On a three-point implement, the tractor's top link pulls at a pin between two of these. Each passes its half of the pull into the frame's link bar. The pin's centre is the datum.

- Pin: 19 mm, ISO 730 category 1.
- The link's end needs 46 mm between the two parts.
- Link bar: 80 mm square, 5 mm walls. Its front face is 110 mm behind the pin, its top 5 mm above the pin's centre and its underside 75 mm below.
- Pull on one part: 16 kN forward, on rough tracks with a full tank.
- The bar's thin front wall mustn't be pulled outward.
- Mud, rain and frequent hitching.
- 50 a year.

If the plate ended at the bar's front face, the whole pull would try to lift a 5 mm wall. So it has two jaws that reach 55 mm back over the top and under the bottom of the bar, where their welds load the walls along their own plane.

The pin sits 35 mm above the bar's middle, so the upper jaw works harder: 16 / 2 + 16 × 35 / 94 = 14 kN. Even over the 14 × 8 mm at its tip, that would be 125 MPa, which suits S355. At the pin, bearing pressure is 16,000 / (19 × 8) = 105 MPa.

The hole is 19.5 mm, with 22 mm of steel before and above it. From the eye, the lower edge slopes down to the lower jaw. The part is flat, 8 mm thick, and laser-cut with its hole, so both lugs match without drilling.

CAD program (FreeCAD, mm):

```python
"""Top lug. Its origin is on the top link pin, with X forward. Its jaws lead the pull into the upper and the lower wall of the link bar."""

import math

import FreeCAD as App
import Part
from FreeCAD import Vector

BEAM = 50
LINK_SIZE = 80
FRONT_Y = 1170  # front uprights
PLATE = 8
LINK_BAR_Z = 875
LINK_BAR_Y = FRONT_Y + (LINK_SIZE - BEAM) / 2
LINK_FACE = LINK_BAR_Y + LINK_SIZE / 2
HITCH_Y = 1385
HITCH_Z = 450
HITCH_MAST = 460
HITCH_NOSE = 36
TOP_PIN = 19
TOP_PIN_Y = HITCH_Y - 50
LUG_JAW = (55, 14)  # the top lugs reach over and under the link bar


def spread(count, step):
    """count values, step apart, centred on zero."""
    return [(k - (count - 1) / 2) * step for k in range(count)]


def fillet(before, corner, after, radius):
    """Start, middle and end of the arc that rounds a corner."""
    a, b = (before - corner).normalize(), (after - corner).normalize()
    half = a.getAngle(b) / 2
    reach = radius / math.tan(half)
    middle = corner + (a + b).normalize() * (radius / math.sin(half) - radius)
    return corner + a * reach, middle, corner + b * reach


face, (under, over) = LINK_FACE - TOP_PIN_Y, (LINK_BAR_Z + z - HITCH_Z - HITCH_MAST for z in spread(2, LINK_SIZE))
back, jaw, r = face - LUG_JAW[0], LUG_JAW[1], HITCH_NOSE - 4

nose = [(r, -r), (r, r), (-r, r)]
points = [Vector(x, y, 0) for x, y in [(back, over + jaw), (back, over), (face, over), (face, under), (back, under), (back, under - jaw), (face + jaw, under - jaw), *nose]]
low, front, top = [fillet(points[k - 1], points[k], points[k + 1], HITCH_NOSE - 12) for k in (-3, -2, -1)]
outline = Part.Wire([
    *Part.makePolygon([top[2], *points[:-3], low[0]]).Edges,
    Part.Arc(*low).toShape(),
    Part.makeLine(low[2], front[0]),
    Part.Arc(*front).toShape(),
    Part.makeLine(front[2], top[0]),
    Part.Arc(*top).toShape(),
])
lug = Part.Face(outline).extrude(Vector(0, 0, PLATE))
lug = lug.cut(Part.makeCylinder(TOP_PIN / 2 + 0.25, PLATE + 2, Vector(0, 0, -1)))

result = lug
Part.show(result)
```
